Two jaws under a screwdriver's nose catch each screw and let it through when the bit pushes. Datum: spindle axis (x) and pivot height (z up), in mm.
- Screw: M4, 7 mm head. The closed pair must hold it centred against at least 8 N from above.
- Pivot: 2.5 mm pin at x 10, turning in a body lug 5.9 thick with a rounded end of radius 2.8.
- Body: side face at x 6.5 down to z −11, tapering to x 4.6 at its end, z −24.
- Spring: 5.8 outside, at z 8.5, pushing outwards with 28 N when its outer end is at x 13.6.
- Swing: 15° outwards, then a solid stop on the body.
- The tip ends at z −33 and must be slim, to reach beside parts.
- Three million screws slide through.
- 800 a year.

The head slides over the same spot with every screw, so the jaw is 42CrMo4 with a hardened tip. Its back is turned, the rest milled.

The head lands on a trough of radius 5 mm at 30° to the axis, which centres it and turns the bit's push into opening. The spring's moment is 28 × 8.5 = 238 N mm. The head's contact has a lever of 26.8 mm, so each jaw presses with 8.9 N. The pair holds 2 × 8.9 × sin 30° = 8.9 N, without counting friction.

Below the ramp a 4.2 mm bore, shared by both jaws, surrounds the 4 mm thread. The back narrows from radius 15 to 3.5 mm at the tip.

A fork 6.1 mm wide takes the lug between cheeks of nearly 3 mm, which hold the pin by a press fit. The spring sits in a 6.1 mm pocket. The tail's inner face stands at x 9.7, so it meets the body at 15°.

CAD program (CadQuery, mm):

```python
"""Jaw."""

import math
import cadquery as cq

JAW_SWING = 15  # degrees
PRESS = 0.02  # a pin's hole is reamed so much under
CHAMFER = 0.3  # lead-in chamfer at the mouth of a fit
PIVOT_X = 10
PIVOT_D = 2.5
BODY_W = 13
BODY_WAIST = -11
BODY_END = -24
BODY_END_W = 9.2
JAW_R, JAW_T, JAW_TAIL, JAW_KNEE, JAW_TIP, JAW_TIP_R = 15, 12, 12.5, -3, -33, 3.5
JAW_EAR, JAW_FILLET, JAW_LEDGE, JAW_SPLIT = 3.2, 1.6, -25.6, 0.05
JAW_BORE, JAW_MOUTH, RAMP_ANGLE, RAMP_R = 4.2, 8.8, 30, 5  # the ramp is a trough, flatter than the screw's head, which bears on its middle
JAW_FLOOR, JAW_FORK, JAW_FORK_L = 13.1, 6.1, 9
JAW_SPRING_AT = 8.5
JAW_SPRING_HOLE = 6.1
JAW_SPRING_FLOOR = 13.6
TAIL_X = PIVOT_X + (BODY_W / 2 - PIVOT_X + JAW_TAIL * math.sin(math.radians(JAW_SWING))) / math.cos(math.radians(JAW_SWING))  # the tail meets the body at full swing
JAW_BACK = [(JAW_TIP_R, JAW_TIP), (JAW_R, JAW_KNEE), (JAW_R, JAW_TAIL)]
RAMP_SLOPE, RAMP_L = math.radians(RAMP_ANGLE), 12


def jaw_side():
    """A jaw from the front: it shuts on the body's taper, and its tail stands clear of the body."""
    taper, cheek = (BODY_W - BODY_END_W) / 2 / (BODY_WAIST - BODY_END), PIVOT_X - JAW_EAR
    foot = BODY_END_W / 2 - (BODY_END - JAW_LEDGE) * taper
    ear_top = math.sqrt(JAW_EAR**2 - (PIVOT_X - TAIL_X) ** 2)
    ear_mid = JAW_EAR * math.sqrt(0.5)
    return (
        cq.Workplane("XZ", origin=(0, JAW_T / 2, 0))
        .moveTo(JAW_SPLIT, JAW_TIP)
        .lineTo(JAW_R + 1, JAW_TIP)
        .lineTo(JAW_R + 1, JAW_TAIL)
        .lineTo(TAIL_X, JAW_TAIL)
        .lineTo(TAIL_X, ear_top)
        .threePointArc((PIVOT_X - ear_mid, ear_mid), (cheek, 0))
        .lineTo(cheek, BODY_WAIST + (cheek - BODY_W / 2) / taper)
        .lineTo(foot, JAW_LEDGE)
        .lineTo(JAW_SPLIT, JAW_LEDGE)
        .close()
        .extrude(JAW_T)
        .edges(cq.selectors.NearestToPointSelector((foot, 0, JAW_LEDGE)))
        .fillet(JAW_FILLET)
        .edges(cq.selectors.NearestToPointSelector((TAIL_X, 0, ear_top)))
        .fillet(JAW_FILLET)
    )


# the ramp that catches the screw's head
ramp = (
    cq.Workplane("XZ")
    .moveTo(0, RAMP_R)
    .threePointArc((-RAMP_R * math.sqrt(0.5), RAMP_R * math.sqrt(0.5)), (-RAMP_R, 0))
    .lineTo(-RAMP_R, -RAMP_L)
    .lineTo(0, -RAMP_L)
    .close()
    .revolve(360, (0, 0, 0), (0, 1, 0))
    .rotate((0, 0, 0), (0, 1, 0), RAMP_ANGLE)
    .translate((JAW_MOUTH / 2 - RAMP_R * math.cos(RAMP_SLOPE), 0, JAW_LEDGE + RAMP_R * math.sin(RAMP_SLOPE)))
)

# the fork that takes the body's lug
fork = (
    cq.Workplane("XY")
    .box(JAW_FLOOR, JAW_FORK, JAW_FORK_L, centered=(False, True, True))
    .edges("|X")
    .fillet(JAW_FILLET)
)

spring_pocket = (
    cq.Workplane("YZ", origin=(TAIL_X, 0, JAW_SPRING_AT))
    .circle(JAW_SPRING_HOLE / 2)
    .extrude(JAW_SPRING_FLOOR - TAIL_X)
)

jaw = (
    cq.Workplane("YZ")
    .polyline([*JAW_BACK, (JAW_BORE / 2, JAW_TAIL), (JAW_BORE / 2, JAW_TIP)])
    .close()
    .revolve(360, (0, 0, 0), (0, 1, 0))
    .intersect(jaw_side())
    .cut(ramp)
    .cut(fork)
    .cut(spring_pocket)
    .copyWorkplane(cq.Workplane("XZ", origin=(PIVOT_X, -JAW_T / 2, 0)))
    .cskHole(PIVOT_D - PRESS, PIVOT_D - PRESS + 2 * CHAMFER, 90)
)

result = jaw
```
